- Last thing the air passes before it leaves a cleaning robot through small holes in the side wall. It should soften the blower's noise without choking a 45 W fan.
- Sits in an upright plastic slot, open at the top. Datum: the slot's floor.
- Slot: 38.5 mm deep; 44.2 × 5.2 mm at the top, narrowing to 43.5 × 4.5 mm at the floor.
- Both broad faces of the slot are open over a width of 39 mm, from 2 mm above the floor to the top.
- The floor is a ledge 2.8 mm wide at each end. Between them lies a pit of 38 × 4.2 mm, over 9 mm deep and closed below.
- The robot's upper shell closes over the slot from above. Its underside is 39.3 mm above the datum just inboard of the slot, 41 to 42 mm over the slot's inner face, and 44 to 45 mm over its outer face.
- Pushed in by hand from above and kept there without glue. It must not flutter or let air slip past its edges.
- Dry, filtered air with a little fine dust, slightly warm.
- 60,000 a year.

Air has to go through it, so the foam is open-cell. A plain block is enough, and a steel-rule die cuts it from sheet with no waste inside the outline.

The sheet is 7 mm thick for a slot of 5.2 to 4.5 mm. Squeezed by 26 to 35%, it grips the frame on both faces, which holds it without glue, stops flutter and seals the sides and foot. Its top seals against the shell.

It is 44 mm wide: a slip fit at the top, and half a millimetre tight at the floor. That leaves about 2.5 mm behind the frame on each side of the 39 mm opening. It is also 44 mm high, and stands 5.5 mm out of the slot until the shell comes down on it. A foam of 38 mm would end half a millimetre below the slot's top. That is too low: even at its nearest, the shell is 1.3 mm higher, and air would slip through this gap along the whole top edge, which the brief forbids. At 44 mm, the shell squeezes its top by 2 to 3 mm along the inner face, and closes the gap.

How much it quietens, and what it costs in airflow, is to be tested.

CAD program (build123d, mm):

```python
"""Exhaust foam, drawn lying flat and unsqueezed: y is the height above the slot's floor, and z runs through the thickness from its middle."""

from build123d import *

DRAFT = 1
FOAM_W, FOAM_H, FOAM_T = 44, 44, 7  # higher than the slot, so that the shell presses on its top


def outline(*points):
    """A sketch through the points; a point in a list is one that an arc passes on its way to the next."""
    edges, last, via = [], points[0], None
    for p in (*points[1:], points[0]):
        if isinstance(p, list):
            via = tuple(p)
            continue
        edges.append(Edge.make_three_point_arc(last, via, p) if via else Edge.make_line(last, p))
        last, via = p, None
    return Face(Wire(edges))


def rect(x0, x1, y0, y1, r=0):
    (x0, x1), (y0, y1) = sorted((x0, x1)), sorted((y0, y1))
    face = outline((x0, y0), (x1, y0), (x1, y1), (x0, y1))
    return face.fillet_2d(r, face.vertices()) if r else face


def pad(sketches, root, tip, draft=DRAFT, on=Plane.XY, mode=Mode.ADD):
    """Extrudes sketches from root to tip, narrowing by the draft."""
    prisms = []
    for sketch in sketches if isinstance(sketches, list) else [sketches]:
        up = sketch.normal_at().Z > 0
        turn = Rotation(0 if up else 180, 0, 0)
        prism = extrude(sketch.moved(turn), amount=abs(tip - root), taper=draft, clean=False, mode=Mode.PRIVATE).solid().moved(turn)
        prisms.append((prism if up == (tip > root) else prism.mirror(Plane.XY)).moved(on.offset(root).location))
    add(prisms, mode=mode)


with BuildPart() as foam:
    pad(rect(-FOAM_W / 2, FOAM_W / 2, 0, FOAM_H), -FOAM_T / 2, FOAM_T / 2, 0)

result = foam.part
```
